Design the holder that keeps a backup battery on the back of a hatch.
- Battery: 50 mm long, 26 mm wide, 15 mm high, 40 g, with its leads at one end.
- A foam pad, 14 × 20 mm and 3 mm thick, is stuck between battery and holder and should be squeezed by about a third.
- The hatch has M3 threads 22 mm to each side of the battery's centre line.
- The holder must stay within 30 mm of that line, since the hatch passes a narrow opening and a circuit board lies next to it.
- The box stands on a moving carriage, so the battery must not rattle.
- Somebody changes the battery with a small hex key.
- Yearly need: 1,500.

A hat section does this in one piece: a roof over the battery, two walls and two feet. It is laser-cut from 1 mm DC01, bent, tumbled and zinc plated.

Inside it is 27 mm wide, which leaves the battery half a millimetre on each side. The inside height is 17 mm. Battery and foam together are 18 mm, so tightening the feet squeezes the pad from 3 to 2 mm, and that pressure stops the rattle.

The feet are 15 mm long and end 28.5 mm from the centre line, inside the 30 mm allowed. Their 3.4 mm holes at 22 mm keep the screw heads on flat metal, clear of the bends.

Along the battery the strap is 24 mm, enough to cover the 20 mm pad while both ends and the leads stay free.

CAD program (CadQuery, mm):

```python
"""Battery holder."""

import cadquery as cq

CLEARANCE = {3: 3.4, 4: 4.5, 5: 5.5, 6: 6.6, 8: 9, 10: 11, 12: 13.5, 16: 18}
BATTERY_SIZE = (50, 26, 15)
FOAM_PAD = (14, 20, 3)
HOLDER_HEIGHT = BATTERY_SIZE[2] + FOAM_PAD[2] - 1  # squeezes the foam by a third
STRAP_BOLTS = [(-22, 0), (22, 0)]


def hat(length, width, height, flange, thickness, bolts, m):
    """A bent hat section along y, width and height inside, with an inner radius of one thickness."""
    t, w = thickness, width / 2
    half = [(w, height), (w, 0), (w + flange, 0), (w + flange, t), (w + t, t), (w + t, height + t)]
    strap = (
        cq.Workplane("XZ")
        .polyline(half + [(-x, z) for x, z in half[::-1]])
        .close()
        .extrude(length / 2, both=True)
    )

    def bends(*levels):
        return strap.edges("|Y").filter(
            lambda e: abs(e.Center().x) < w + 1.5 * t and any(abs(e.Center().z - z) < 0.001 for z in levels)
        )

    strap = bends(t, height).fillet(t)
    strap = bends(0, height + t).fillet(2 * t)

    screws = cq.Workplane("XY").pushPoints(bolts).circle(CLEARANCE[m] / 2).extrude(t)
    return strap.cut(screws)


HOLDER = (24, BATTERY_SIZE[1] + 1, HOLDER_HEIGHT, 15, 1, STRAP_BOLTS, 3)

result = hat(*HOLDER)
```
